The camera post stands on a roof of 1.5 mm sheet that can't hold it. We want a support under the roof that leads the post's load into the cover's two flanks. One per robot, 60 a year.

Take the post's centre on the roof's underside as datum. Four M6 screws on a 68 mm square come up from below, through support and roof, into the post's foot. The camera's lead passes down the middle, in a space of 30 mm.

The flat roof is at least 170 mm wide to either side here, then bevels down. From 20 mm below the datum the flanks' inner faces can be reached, a little over 200 mm out; they spread to about 213 mm at 60 mm down.

The camera, 0.43 m above, may be pushed with 200 N in any direction.

The push makes 200 × 0.43 = 86 N m at the roof. I answer it with a channel: a top 330 × 104 mm under the post, and two legs 60 mm deep that run across the cover.

The legs stand 101 mm apart between centres, so a fore-and-aft push loads each with 850 N. Over a span of about 410 mm that bends a leg with 87 N m, and 87,000 / (3 × 60² / 6) = 48 MPa. DC01 in 3 mm takes that and welds well to the thin cover.

The top stays 165 mm to either side, inside the flat of the roof. The legs keep that width for their first 20 mm, to pass under the bevel, and then reach out to the flanks with ends cut to their slope.

It is laser cut and folded twice. Four 6.6 mm holes take the screws, and a 30 mm hole the lead. The open underside leaves room for a key.

The part in OpenSCAD (millimetres):

```openscad
/* Roof beam. */

$fn = 96;
eps = 0.01;

SIDES = [-1, 1];  // right, left
X = [1, 0, 0];
CLEAR_6 = 6.6;
TAIL_Y = 514.5;
COVER_T = 1.5;
CREASE = [-342, 515];
DECK_SLOPE = 0.29;
ROOF_Z = 695;
ROOF_Y = 45;
ROOF_FRONT = [-205, 668];
WAIST_X = 240;
WAIST_FRONT = -270;
WAIST_TAIL_Z = 497;
COVER_Y = TAIL_Y + COVER_T;
POST_Y = -22;
POST_SCREWS = 68;
POST_HOLE = 24;  // for the camera's lead

// carries the post under the roof; its two legs run on below the eaves to the flanks
BEAM = [330, 104];
BEAM_H = 60;
BEAM_T = 3;
BEAM_NOTCH = 20;
BEND_R = 2 * BEAM_T;  // outside of the folds

function unit(v) = v / norm(v);

// The point at y and z on the plane through three points.
function on_plane(three, y, z) =
    let (n = cross(three[1] - three[0], three[2] - three[0]))
    [three[0].x - (n.y * (y - three[0].y) + n.z * (z - three[0].z)) / n.x, y, z];

function deck_z(y) = CREASE[1] + DECK_SLOPE * (y - CREASE[0]);

ROOF_RISE = unit([0, ROOF_Y - ROOF_FRONT[0], ROOF_Z - ROOF_FRONT[1]]);

// A place on the roof's forward slope.
function on_roof(y, x = 0) = [x, y, ROOF_Z + (y - ROOF_Y) * ROOF_RISE.z / ROOF_RISE.y];

waist_tail = [WAIST_X, COVER_Y, WAIST_TAIL_Z];
waist_front = [WAIST_X, WAIST_FRONT, deck_z(WAIST_FRONT)];
eave_front = on_roof(-80, 203);
flank = [waist_tail, waist_front, eave_front];
flank_normal = unit(cross(eave_front - waist_tail, waist_front - waist_tail));
inside = [for (p = flank) p - flank_normal * (COVER_T + 0.05)];

// A point of the beam's middle plane, as it sits under the roof.
function beam_place(y, z) = on_roof(POST_Y) + y * ROOF_RISE + (z - COVER_T) * cross(X, ROOF_RISE);

// How far a leg can run out at height z before it meets the flank.
function reach(e, z) = min([
    for (y = [BEAM[1] / 2, BEAM[1] / 2 - BEAM_T])
        let (p = beam_place(e * y, z)) on_plane(inside, p.y, p.z).x
]);

// An outline that is symmetric about the middle, from one half.
module both(points) {
    polygon(concat(points, [for (i = [len(points) - 1 : -1 : 0]) [-points[i].x, points[i].y]]));
}

// Section of the channel down to the notch, filled, and inset from its outside.
module section(inset = 0) {
    hull() {
        for (s = SIDES)
            translate([s * (BEAM[1] / 2 - BEND_R), -BEND_R])
                circle(BEND_R - inset);
        translate([-BEAM[1] / 2 + inset, -BEAM_NOTCH - inset])
            square([BEAM[1] - 2 * inset, 1]);
    }
}

module channel() {
    rotate([90, 0, 90])
        linear_extrude(BEAM[0], center = true)
            difference() {
                section();
                section(BEAM_T);
            }
}

// The front or rear leg, which reaches from flank to flank.
module beam_leg(e) {
    translate([0, e * (BEAM[1] - BEAM_T) / 2, 0])
        rotate([90, 0, 0])
            linear_extrude(BEAM_T, center = true)
                both([
                    [BEAM[0] / 2, -BEND_R],
                    [BEAM[0] / 2, -BEAM_NOTCH],
                    [reach(e, -BEAM_NOTCH), -BEAM_NOTCH],
                    [reach(e, -BEAM_H), -BEAM_H]
                ]);
}

module bore(d, depth) {
    translate([0, 0, -depth - eps])
        cylinder(d = d, h = depth + 2 * eps);
}

difference() {
    union() {
        channel();
        for (e = SIDES) beam_leg(e);
    }
    for (a = SIDES, b = SIDES)
        translate([a * POST_SCREWS / 2, b * POST_SCREWS / 2, 0])
            bore(CLEAR_6, BEAM_T);
    bore(POST_HOLE + 6, BEAM_T);
}
```
